In a steering servo's gearbox, the last pinion turns on a fixed 1.5 mm m6 pin and drives the output wheel: 23 teeth of module 0.4, 25° pressure angle and profile shift -0.55, on an axis 6.4 mm away. Measured from the pinion's lower end, its own drive wheel, 1.6 mm wide with a 3.0 mm bore, sits from 0 to 1.6 mm and is fixed to it for good; the output wheel spans 1.8 to 4.8 mm, and the roof is at 4.95 mm with a 0.1 mm shim under it. At stall it passes 0.31 N m, which puts 192 N on its teeth, and it turns at up to 280 rpm in grease; 1,500 are needed a year.

At module 0.4, a 6.4 mm centre distance means 32 teeth in the pair, so this pinion has nine.

Unshifted, its root circle would be 2.6 mm and leave only 0.54 mm of rim round the pin. A shift of +0.55, which the mating wheel's -0.55 balances, brings the root to 3.04 mm and the rim to 0.76 mm, nearly the 0.84 mm depth of the teeth.

I hob it in 16MnCr5, which can be welded soft and case-hardened afterwards; the small teeth need the hard flank at stall. The lower 1.6 mm is a plain stub of 3.02 mm, a 0.02 mm press in the drive wheel. The wheel seats against the ends of the teeth and is laser-welded.

The teeth run from 1.6 to 4.8 mm and so cover the whole output wheel. The bore is 1.512 mm, about 0.007 mm over the pin, because more would tilt the pinion and add play. Pressing on the drive wheel closes the bore by 0.009 mm or more, which would seize it on the pin, so the bore is sized again after welding and lapped to 1.512 mm after hardening.

CAD program (build123d, mm):

```python
"""Final pinion."""

from math import acos, cos, pi, radians, sin, tan
from typing import NamedTuple
from build123d import *

Z_MOTOR_FACE = 22.3
MOTOR_SHAFT_L = 2.3


class Gear(NamedTuple):
    module: float
    teeth: int
    shift: float
    addendum: float = 1
    thinning: float = 0.01
    pressure_angle: float = 20

    @property
    def tip_d(self):
        return self.module * (self.teeth + 2 * self.addendum + 2 * self.shift)

    @property
    def root_d(self):
        return self.module * (self.teeth - 2.5 + 2 * self.shift)


CLOSE_THINNING = 0.008
PINIONS = [Gear(0.3, 7, 0.5, 0.85), Gear(0.3, 9, 0.7, 0.8), Gear(0.3, 10, 0.7, 0.8),
           Gear(0.3, 10, 0.7, 0.8, CLOSE_THINNING), Gear(0.4, 9, 0.55, 0.85, CLOSE_THINNING, 25)]
WHEEL_FACE, WHEEL_GAP, Z_FIRST_WHEEL, MOTOR_PINION_L = {1: 0.9, 2: 0.55, 3: 0.75, 4: 1.6, 5: 3}, 0.2, 23.5, 1.4
Z_GEAR = [Z_MOTOR_FACE + MOTOR_SHAFT_L - MOTOR_PINION_L,
          *(Z_FIRST_WHEEL + sum(WHEEL_FACE[k] + WHEEL_GAP for k in range(1, n)) for n in WHEEL_FACE)]
Z_WHEEL_TOP = Z_GEAR[5] + WHEEL_FACE[5]
PINION_L = [MOTOR_PINION_L, Z_GEAR[3] - Z_GEAR[1], Z_GEAR[4] - Z_GEAR[2], Z_GEAR[5] - WHEEL_GAP / 2 - Z_GEAR[3], Z_WHEEL_TOP - Z_GEAR[4]]
WHEEL_BORE, PRESS, GEAR_LEAD_IN = {1: 2.3, 2: 2.6, 3: 2.6, 4: 3}, 0.02, 0.1
GEAR_BORE = 1.512
ON_BASE = (Align.CENTER, Align.CENTER, Align.MIN)


def polar(r, angle):
    return r * cos(angle), r * sin(angle)


def circle_at(part, x, z, diameter):
    """The circular edges of that diameter about (x, 0, z)."""
    return [edge for edge in part.edges().filter_by(GeomType.CIRCLE)
            if abs(edge.radius - diameter / 2) < 0.005 and (edge.arc_center - Vector(x, 0, z)).length < 0.005]


def half_tooth(gear, r):
    """Half the angle that an involute tooth spans at radius r."""
    alpha = radians(gear.pressure_angle)
    pitch_d = gear.module * gear.teeth
    thickness = gear.module * (pi / 2 + 2 * gear.shift * tan(alpha)) - gear.thinning
    phi = acos(min(1, pitch_d / 2 * cos(alpha) / r))
    return thickness / pitch_d + tan(alpha) - alpha - tan(phi) + phi


def gear_sketch(gear):
    """The toothed outline, with a tooth on +X."""
    root, tip, step = gear.root_d / 2, gear.tip_d / 2, 2 * pi / gear.teeth
    foot = max(root, gear.module * gear.teeth / 2 * cos(radians(gear.pressure_angle)))
    flank = [(r, half_tooth(gear, r)) for r in (foot + (tip - foot) * share for share in (0, 0.12, 0.33, 0.66, 1))]
    at_foot, at_tip = flank[0][1], flank[-1][1]
    with BuildLine(mode=Mode.PRIVATE) as tooth:
        for side in (-1, 1):
            for stretch in (flank[:3], flank[2:]):
                ThreePointArc(*(polar(r, side * half) for r, half in stretch))
            if foot > root:
                Line(polar(root, side * at_foot), polar(foot, side * at_foot))
        ThreePointArc(polar(tip, -at_tip), (tip, 0), polar(tip, at_tip))
        ThreePointArc(polar(root, at_foot), polar(root, step / 2), polar(root, step - at_foot))
    with BuildSketch(mode=Mode.PRIVATE) as outline:
        make_face([edge.rotate(Axis.Z, 360 * k / gear.teeth) for k in range(gear.teeth) for edge in tooth.edges()])
    return outline.sketch


n = 4

with BuildPart() as pinion:
    Cylinder((WHEEL_BORE[n] + PRESS) / 2, WHEEL_FACE[n], align=ON_BASE)
    chamfer(pinion.edges().group_by(Axis.Z)[0], GEAR_LEAD_IN / 2)
    with BuildSketch(Plane.XY.offset(WHEEL_FACE[n])):
        add(gear_sketch(PINIONS[n]))
    extrude(amount=PINION_L[n] - WHEEL_FACE[n])
    Hole(GEAR_BORE / 2)
    chamfer(circle_at(pinion, 0, 0, GEAR_BORE), GEAR_LEAD_IN / 2)

result = pinion.part
```
